- Shields the drive board in a robot's wrist joint when the cap is off, and takes cable pull so that the plugs don't.
- Datum: board's top face, z = 0, and the joint's axis.
- Four posts with M2.5 threads, tops at z 10, radius 29.5, at 45° and every 90°.
- Cable 1 rises on the axis in a split rubber grommet, whose groove is Ø9 and 2.28 wide.
- Cable 2 passes the board's edge at 0°, 31 mm from the axis, and needs a place for a cable tie at z 5.5.
- Plugs stand 21 to 26 mm from the axis, near 0°, 90°, 180° and 270°. Fingers must reach them from above.
- Either cable may be pulled upward with 50 N.
- Sealed, dry space.
- Needed: 1,500 a year.

One flat blank with one bend does both jobs, so the plate is laser cut from S355 and zinc plated. The sheet is 2.28 mm thick, to fill the grommet's groove.

- It is a 48.7 mm square on the four posts, with Ø2.9 holes. Each side is scalloped to 13 mm from the axis, which leaves the plugs open from above.
- A Ø9 hole in the middle takes the grommet.
- At 0° a tongue runs out and bends down, its outer face 31 mm from the axis. It ends at z 2, clear of the board, and the tie goes round it.
- The tongue is 5.5 mm wide. The cable lies outside it, so a 50 N pull acts about 16 mm from where it narrows: 50 × 16 / 4.8 mm³ = 167 MPa, well below the steel's 355 MPa.
- Before that it is 11 mm wide, where the lever is longer.

The model, in build123d:

```python
"""Wrist guard plate. Its underside is z = 0 here, which is z 10 from the board's top face; x runs toward the tongue, at 0°."""

import math
from collections import namedtuple
from types import SimpleNamespace
from build123d import *

GEAR_SLIP = 0.06
STATOR_BOND = 0.15  # play of the stator's seat, for the epoxy between steel and warm aluminium
CLEARANCE = {2.5: 2.9, 3: 3.4, 4: 4.5, 5: 5.5, 8: 9}
Collar = namedtuple("Collar", "od bore length sunk ring throat line screw screw_length count dowel dowel_r")
SMALL_COLLAR = Collar(79, 68, 9.5, 1.5, 8, 54, 3.5, 3, 8, 12, 3, 31)
PILOT = 1.5  # height of the bearing plate's pilots
LIP = 1.5  # behind a bearing's outer ring
RETAINER = 2.28
RETAINER_WIDTH = 9
SPRING_ROOM = 1.2
WINDING_GAP = 1.5
NOSE_GAP = 0.3  # the shaft ends short of the cam's web, whose screws so clamp the spacer and the bearing's inner ring, at its narrowest too
HUB_RISE = 3
CODE_RING, READ_GAP = 1.8, 1.3  # ring thickness; ring to board, with the sensor, 0.9 high, between
BOARD = 1.6
DECK = 5.5
DECK_RELIEF = 0.5
BOARD_GAP, GUARD_GAP = 3.5, 10
GUARD, GUARD_BEND = 2.28, 2.3
TONGUE_DROP = 8
RIB_SEAT = 0.5
Sensor = namedtuple("Sensor", "chip pole pairs spacing")
WRIST_CORE = dict(
    family="Wrist", tube=(10, 12), tube_press=0.055, shaft_bore=13, front_bearing=("6805", 25, 37, 7), rear_bearing=("6803", 17, 26, 5), tube_bearing=("6701", 12, 18, 4),
    rotor_seat=22, tail=16.5, flats=15.2, cam_screw=2.5, cam_count=4, cam_r=9.6, seal=(28, 35), output_ring=(14, 28.5), motor_ring=(30.5, 43), small_screw=2.5, post_r=29.5,
    output_sensor=Sensor("iC-MU", 1.28, 32, 3.6), motor_sensor=Sensor("iC-MU200", 2, 32, 4),
    carrier_bore=52, window=23, channel=35, thermal_pad=(30, 8, 13.5), encoder_d=47, encoder_flat=21, ear_r=26,
    lever_x=31, lever_width=10, deck_cuts={90: 26, 270: 13}, board_cuts=(90, 270),
    board_d=66, board_hole=12, board_flat=28, grommet=(3.8, 9, 12), guard_waist=13, tongue_root=17, tongue_width=5.5, tongue_x=31, loop=9.5,
    tails=dict(port_power=32, port_data=21, tube_power=32, tube_data=35, outlet=32),
    sockets=dict(port_power=(22.5, 8.5), port_data=(24, -9), tube_power=(-23, 8), tube_data=(-24, -10), outlet=(-24, -1.5),
                 motor=(0, 21.5), thermistor=(10.5, 23.5), brake=(-9.5, -22), encoder=(2, -23.5)))


def joint_size(**sizes):
    """A joint's sizes, and the heights that follow from them: z runs from the side port's axis toward the cap, x toward the port."""
    j = SimpleNamespace(**sizes)
    j.shoulder_z = j.end_z - 2 * j.collar.line
    j.face_z = j.shoulder_z - j.collar.sunk
    j.gear_z = j.face_z + j.flange
    j.race_z = j.gear_z + j.spline_width
    j.plate_z = j.gear_z + j.gear_length
    j.motor_z = j.plate_z + j.plate
    j.seat_z = j.motor_z + j.motor_flange
    j.retainer_z, j.retainer_d = j.motor_z + PILOT - RETAINER, j.front_bearing[2] + 2 * RETAINER_WIDTH
    j.front_z = j.retainer_z - j.front_bearing[3]
    j.stator_z = j.motor_z + PILOT + WINDING_GAP
    j.wall_z = j.stator_z + j.stator_length + WINDING_GAP
    j.rear_z = j.wall_z + j.rear_wall
    j.spring_z = j.wall_z + j.rear_bearing[3]
    j.boss_z, j.boss_d = j.spring_z + SPRING_ROOM + LIP, j.rear_bearing[2] + 5
    j.step_z = j.rear_z - PILOT
    j.deck_z = j.step_z + j.carrier
    j.encoder_z = j.deck_z - DECK - BOARD
    j.steady_z = j.deck_z - DECK + DECK_RELIEF
    j.code_z = j.encoder_z - READ_GAP - CODE_RING
    j.web_z = j.race_z - 1
    j.nose_z, j.tail_z = j.web_z + NOSE_GAP, j.code_z - HUB_RISE
    j.flats_z = j.boss_z + 1
    j.drive_z = j.deck_z + BOARD_GAP
    j.guard_z = j.drive_z + BOARD + GUARD_GAP
    j.gear_bore, j.seat_bore, j.rib_r = j.gear_d + GEAR_SLIP, j.motor_od + 1.5, j.od / 2 - j.wall + RIB_SEAT
    j.winding_d, j.stator_seat = j.stator_d - 8, j.stator_d + STATOR_BOND
    return j


SMALL = joint_size(
    name="Small", od=88, end_z=-57.5, port_d=87.4, port_x=52.5, blend=10, rim_z=26.5, rim_slant=27,
    cap_z=63, cap_tilt=5.5, cap_flat=26, cap_fall=2.5, cap_edge=10.5, cap_lip=(1.7, 3.5), cap_screw=2.5, cap_r=37.5, pocket=(6.5, 9, 8), pillars={45: 20, 135: 40},
    wall=4, collar=SMALL_COLLAR, screw=3, flange=10, seat_ring=11, plate=3, motor_flange=5, motor_od=66, rear_wall=4.5, carrier=31.5, carrier_screw_length=35, carrier_grip=5, boss_reach=6,
    gear_size=17, ratio=100, gear_d=80, gear_r=37, gear_length=26.5, spline_d=60, spline_r=27, spline_width=8.5, cup_d=44, screw_lengths=(22, 25, 35),
    stator_d=60, stator_bore=35, stator_length=20, brake_d=50, brake_length=12, brake_r=22, brake_screw_length=16, lever_rise=6,
    rated=51, peak=70, speed=180, motor_torque=(0.7, 1.8), torque_constant=0.13, brake_torque=0.8, motor_amps=5.2, motor_wire="AWG22 PTFE", port_way=((36.5, 22), (41, 5)), lead_lengths=(75, 65, 35, 70),
    grams=dict(gear=570, stator=200, rotor=50, brake=130), **WRIST_CORE)


def polar(radius, angle, z=0):
    return Vector(radius * math.cos(math.radians(angle)), radius * math.sin(math.radians(angle)), z)


def guard_outline(j, tongue_end):
    """The guard plate in the flat: a square on the posts, scalloped for the plugs, with a tongue for a cable tie."""
    side = 2 * polar(j.post_r, 45).X + 7
    with BuildSketch() as flat:
        RectangleRounded(side, side, 3.5)
        with PolarLocations(2.5 * j.guard_waist, 4):
            Circle(1.5 * j.guard_waist, mode=Mode.SUBTRACT)
        RectangleRounded(j.tongue_root, 2 * j.tongue_width, 2, align=(Align.MIN, Align.CENTER))
        Rectangle(tongue_end, j.tongue_width, align=(Align.MIN, Align.CENTER))
        Circle(j.grommet[1] / 2, mode=Mode.SUBTRACT)
        with PolarLocations(j.post_r, 4, 45):
            Circle(CLEARANCE[j.small_screw] / 2, mode=Mode.SUBTRACT)
    return flat.sketch


j = SMALL

bend_x = j.tongue_x - GUARD - GUARD_BEND
with BuildPart() as plate:
    extrude(guard_outline(j, bend_x), GUARD)
    revolve(plate.faces().sort_by(Axis.X)[-1], Axis((bend_x, 0, -GUARD_BEND), (0, 1, 0)), 90)
    extrude(plate.faces().sort_by(Axis.Z)[0], TONGUE_DROP - GUARD_BEND)

result = plate.part
```
